On top of a drone's tail boom sit its arming button and a satellite antenna. The boom's skin is only 1.5 mm of plastic, so give them a firm base.

Everything is measured from the button's axis, on the centreline.

- Button: M22 thread, flange 32 mm across; its nut goes under the skin, which has a 23 mm hole.
- Antenna: 38 mm long, 34 wide, self-adhesive, centred 115 mm forward. Its lead passes down 59 mm forward, in a grommet for an 8 mm hole; the skin's hole is 14 mm.
- The skin has 3.4 mm holes 137 mm forward (50 each side), 45 forward (35 each side) and 43 aft (21 each side).
- The flat starts 150 mm forward. It is 61 mm wide each side at 147 forward, and 29 at 52 aft.

A gloved thumb presses with perhaps 50 N. Sun and rain. Twenty a year.

The base has to spread a thumb's push over thin plastic and stay light. I rout it from 2 mm phenolic laminate, which needs no tool.

The outline follows the boom's flat: a taper 199 mm long, 118 mm wide in front and 54 at the rear. It stays just inside the flat's edges, so it lies down everywhere.

Six 3.4 mm holes match the skin. The foremost are the tightest and still leave 5.6 mm to the sloping edge. The pair on each side of the button, 43 mm aft and 45 forward, carries the push into the boom at both ends.

The button gets a 22.3 mm hole and clamps panel and skin together with its nut. A 22 mm hole has no clearance on the M22 thread, and one routed slightly small won't let the button in. The lead's hole is 8 mm, for the grommet. The antenna needs only the plain surface in front. Corners have a 3 mm radius.

The part in CadQuery (millimetres):

```python
"""Tail panel. The origin is on the centreline at the underside, 525 mm forward of the button's axis; X points aft, Z up."""

import cadquery as cq

M3_CLEAR = 3.4
THIN = 2
PANEL_CORNERS = [(378, 59), (577, 27)]
PANEL_CORNER_R = 3
PANEL_SCREWS = [(x, s * y) for x, y in ((388, 50), (480, 35), (568, 21)) for s in (-1, 1)]
PATCH_LEAD_X = 466
PATCH_LEAD_D = 8
BUTTON_X = 525
BUTTON_D = 22
BUTTON_PLAY = 0.3  # so that a hole routed slightly small still passes the thread


def above_and_below(half):
    return half + [(x, -y) for x, y in half[::-1] if y]


panel = (
    cq.Workplane("XY")
    .polyline(above_and_below(PANEL_CORNERS))
    .close()
    .extrude(THIN)
    .edges("|Z")
    .fillet(PANEL_CORNER_R)
)
panel = panel.pushPoints(PANEL_SCREWS).circle(M3_CLEAR / 2).cutBlind(THIN)
panel = panel.pushPoints([(PATCH_LEAD_X, 0)]).circle(PATCH_LEAD_D / 2).cutBlind(THIN)
panel = panel.pushPoints([(BUTTON_X, 0)]).circle((BUTTON_D + BUTTON_PLAY) / 2).cutBlind(THIN)

result = panel
```
